One piece closes the top of a combat robot's fixed weapon axle. It clamps the inner rings of the weapon's bearings and protects the foot of the aerial.

Datum: the top of the upper bearing's seal, on the axle's axis.

The cap may press only within 31 mm diameter; beyond that the bearing's outer ring turns, just below. The axle, 25 mm, stands 5 mm above the datum. It has six M4 threads on an 18.5 mm circle, 11.5 mm deep. The clamping force must go into the bearings, not the axle's end.

A 6 mm aerial tube rises through the centre to 64 mm. The spinning rotor surrounds the cap with a 48 mm opening, up to 7 mm above the datum.

If the robot is turned over, it rests on this piece: 53 N, and 54 N more with an opponent on top. Total height above the datum must stay under 35 mm.

The foot is 31 mm across and 1.5 mm high, so the cap presses on the still inner ring and holds its 44 mm body clear of the turning one. The body leaves at least 2 mm all round in the rotor's opening.

A bore 5.8 mm deep centres the cap on the axle. The axle fills only 5 mm of it, and the 0.8 mm left over ensures that the screws clamp the bearings.

Above a floor at 14.5 mm, two cheeks rise to 28.5 mm on either side of the aerial. They take the robot's weight when it is upside down and shield the tube's foot. The slot between them is 28 mm wide, which leaves 1.5 mm a side beside the six countersunk M4 heads. Flats 35 mm apart trim the outside and leave cheeks 3.5 mm thick. Each has three 3 mm holes.

It is milled from 6061: foot, bore and screw holes from below, slot and countersinks from above.

CAD program (FreeCAD, mm):

```python
"""Axle cap. Clamps the bearing cones and their seals; the aerial rises between its cheeks."""

import math
import FreeCAD as App
import Part
from FreeCAD import Vector

CLEAR = {3: 3.4, 4: 4.5, 5: 5.5, 6: 6.6}
SUNK_HEAD = {3: 6.72, 4: 8.96}  # ISO 10642
SMALL_LEAD_IN = 0.3
BEARING_BORE = 25
CONE_SEAT_D = 31
AXLE_PILOT = 5
AERIAL_HOLE = 6.1
CAP_D, CAP_H, CAP_FLATS, CAP_SLOT, CAP_FLOOR, CAP_FOOT, CAP_EDGE = 44, 28.5, 35, 28, 14.5, 1.5, 1.5
CAP_BORE, CAP_BORE_DEPTH, CAP_SCREW_R = BEARING_BORE + 0.03, AXLE_PILOT + 0.8, 9.25
CHEEK_HOLE_D, CHEEK_HOLE_PITCH, CHEEK_HOLE_Z = 3, 10, 23


def polar(r, count, first=0):
    return [(r * math.cos(a), r * math.sin(a)) for a in (math.radians(first + 360 * k / count) for k in range(count))]


def sink(holes, size):
    """Countersinks for ISO 10642 heads."""
    return [
        Part.makeCone(SUNK_HEAD[size] / 2, size / 2, (SUNK_HEAD[size] - size) / 2, Vector(*mouth), Vector(*way))
        for mouth, way in holes
    ]


CAP_SCREWS = polar(CAP_SCREW_R, 6, 30)
CHEEK_HOLES = [(k * CHEEK_HOLE_PITCH, CHEEK_HOLE_Z) for k in (-1, 0, 1)]

foot = Part.makeCylinder(CONE_SEAT_D / 2, CAP_FOOT)
body = Part.makeCylinder(CAP_D / 2, CAP_H - CAP_FOOT - CAP_EDGE, Vector(0, 0, CAP_FOOT))
edge = Part.makeCone(CAP_D / 2, CAP_D / 2 - CAP_EDGE, CAP_EDGE, Vector(0, 0, CAP_H - CAP_EDGE))
cap = foot.fuse(body).fuse(edge).removeSplitter()

cap = cap.cut(Part.makeCylinder(CAP_BORE / 2, CAP_BORE_DEPTH))
cap = cap.cut(Part.makeCone(CAP_BORE / 2 + SMALL_LEAD_IN, CAP_BORE / 2, SMALL_LEAD_IN))

cap = cap.common(Part.makeBox(CAP_FLATS, 2 * CAP_D, CAP_H, Vector(-CAP_FLATS / 2, -CAP_D, 0)))
cap = cap.cut(Part.makeBox(CAP_SLOT, 2 * CAP_D, CAP_H, Vector(-CAP_SLOT / 2, -CAP_D, CAP_FLOOR)))

cap = cap.cut(Part.makeCylinder(AERIAL_HOLE / 2, CAP_H))
for x, y in CAP_SCREWS:
    cap = cap.cut(Part.makeCylinder(CLEAR[4] / 2, CAP_H, Vector(x, y, 0)))
for head in sink([((x, y, CAP_FLOOR), (0, 0, -1)) for x, y in CAP_SCREWS], 4):
    cap = cap.cut(head)
for y, z in CHEEK_HOLES:
    cap = cap.cut(Part.makeCylinder(CHEEK_HOLE_D / 2, CAP_D, Vector(-CAP_D / 2, y, z), Vector(1, 0, 0)))

result = cap.removeSplitter()
Part.show(result)
```
